Each side of these goggles swings on an upright pin beside the nose, and has to fall freely to the slope of the face. The pin goes in from above.

Measured down from the top of the upper loop: a bridge loop from 0 to 2.5 mm, the cup's knuckle from 2.7 to 11.9 mm, and a second bridge loop from 12.1 to 14.6 mm. All have 2.6 mm bores and are 4.6 mm across outside. Below them comes a loose brass ring, 4.4 mm across and 1.2 mm thick with a 1.7 mm hole, which must end up fixed to the pin for good without pinching the loops.

The strap can snatch with 50 N across the pin. Rain and salt air. We need 60,000 a year, two for each pair.

The hinge must stay free after its ring is fixed, so the pin gets a shoulder. Its 2.5 mm body is 14.9 mm long against 14.6 mm of loops. The ring seats on the shoulder, and 0.3 mm of end play remains however hard the tail is riveted.

The tail is 1.6 mm across, passes through the ring, and is spread to 2.4 mm behind it. That calls for a ductile metal, and brass also won't rust where the paint wears. At this number it is cold-headed from wire. The head, 4.2 mm across and 1.5 mm high, covers the bore and stays inside the loops' outline.

The snatch bends the pin between loops 12.1 mm apart: 50 x 12.1/4 - 50 x 9.2/8 = 94 N·mm, or about 60 MPa on 2.5 mm. Brass carries that easily.

The model, in CadQuery:

```python
"""Hinge pin, drawn with its tail riveted.

z = 0 is the shoulder that the ring seats on, and z runs up to the head.
With the head resting on the upper loop, the top of that loop is at z = 14.9.
"""

import cadquery as cq

END_PLAY = 0.3
PIN_D = 2.5
LOOP_SPAN = 14.6
HEAD_D = 4.2
HEAD_H = 1.5
RING_T = 1.2
TAIL_D = 1.6
STAKE_D = 2.4
STAKE_H = 0.4


def riveted_end(grip, headed):
    """The half section of a tail below z = 0, headed over behind its grip or still straight."""
    if headed:
        return [(0, -grip - STAKE_H), (STAKE_D / 2, -grip - STAKE_H), (STAKE_D / 2, -grip), (TAIL_D / 2, -grip), (TAIL_D / 2, 0)]
    length = grip + STAKE_H * (STAKE_D / TAIL_D) ** 2
    return [(0, -length), (TAIL_D / 2, -length), (TAIL_D / 2, 0)]


PIN_L = LOOP_SPAN + END_PLAY
headed = True
length = PIN_L
head = HEAD_H
grip = RING_T

half = riveted_end(grip, headed) + [
    (PIN_D / 2, 0),
    (PIN_D / 2, length),
    (HEAD_D / 2, length),
    (HEAD_D / 2, length + head),
    (0, length + head),
]

pin = (
    cq.Workplane("XZ")
    .polyline(half)
    .close()
    .revolve(360, (0, 0, 0), (0, 1, 0))
    .faces(">Z")
    .edges()
    .fillet(0.3)
)

result = pin
```
